At the base of a patrol robot's camera neck, this part joins the turning yaw shaft to the two side plates that hold the shoulder joint. From its underside and the yaw axis: the shaft ends in a 50 mm flange with an 11.98 mm pilot, 4 mm high, and four M4 threads on a 28 mm circle at 45° to the neck's plane. The side plates are 66 mm wide, start level with the underside, stand 74 mm apart inside, and have 5.5 mm holes 6 mm up and 24 mm to each side of the axis. The shoulder's servo drives one plate only, with up to 20 N m in the neck's plane, and the link above, with its servo, swings down to 39 mm. Two 5 mm leads need a clip on the rear face. Outdoor use, 50 robots a year.

A solid block is the shortest path from shaft to plates: 66 x 74 x 12 mm, milled from 6061 plate and anodised. Its sides are the reference faces for the side plates, so they are milled and not sawn.

The driven plate passes its whole torque through two screws 48 mm apart: 20 / 0.048 = 417 N each. M5 threads 12 mm deep in the block's edge take this easily, and the 12 mm thickness leaves 3.5 mm of metal above and below them.

A 12.02 mm hole fits the shaft's pilot and sets the axis. Four M4 screws go down into the flange. Their heads sink into 8 mm counterbores, 5 mm deep, so nothing stands above the top face, and 7 mm of metal stays under each head. The low block also leaves 27 mm free beneath the swinging link. An M3 thread in the rear face, 16 mm off centre, takes the leads' clip.

The model, in CadQuery:

```python
"""Turntable, drawn at its height on the robot: the underside lies at z = 613, the yaw axis is z, and the rear is +x."""

import cadquery as cq

AFT = (1, 0, 0)
BOTH = (-1, 1)

PITCH = {3: 0.5, 4: 0.7, 5: 0.8, 6: 1}  # ISO metric coarse
CLEAR = {3: 3.4, 4: 4.5, 5: 5.5, 6: 6.6}  # ISO 273 medium
LEAD_IN = 0.5
SPINDLE_PILOT = 12
DECK_Z = 600
FOOT_T = 12
TABLE_Z = DECK_Z + FOOT_T + 1
TABLE_T = 12
COLUMN_X = 33
NECK_CLIP = (-16, TABLE_Z + TABLE_T / 2)
CHEEK_Y = 37
CHEEK_SCREWS = [(x, TABLE_Z + TABLE_T / 2) for x in (-24, 24)]


def tapped(body, spots, way, size, depth):
    """Blind threads, with three pitches of drilled hole under them."""
    for spot in spots:
        face = cq.Workplane(cq.Plane(origin=spot, xDir=(0, 0, 1), normal=way))
        body = (
            body.copyWorkplane(face)
            .pushPoints([(0, 0)])
            .cboreHole(size - PITCH[size], size, depth, depth + 3 * PITCH[size])
        )
    return body


spindle_bore = SPINDLE_PILOT + 0.02
table = (
    cq.Workplane("XY", origin=(0, 0, TABLE_Z))
    .box(2 * COLUMN_X, 2 * CHEEK_Y, TABLE_T, centered=(True, True, False))
    .edges("|Z")
    .fillet(2)
    .faces("<Z")
    .workplane()
    .cskHole(spindle_bore, spindle_bore + 2 * LEAD_IN, 90)
    .faces(">Z")
    .workplane()
    .polarArray(28 / 2, 45, 360, 4)
    .cboreHole(CLEAR[4], 8, 5)
)
for s in BOTH:
    table = tapped(table, [(x, s * CHEEK_Y, z) for x, z in CHEEK_SCREWS], (0, s, 0), 5, 12)
table = tapped(table, [(COLUMN_X, *NECK_CLIP)], AFT, 3, 6)

result = table
```
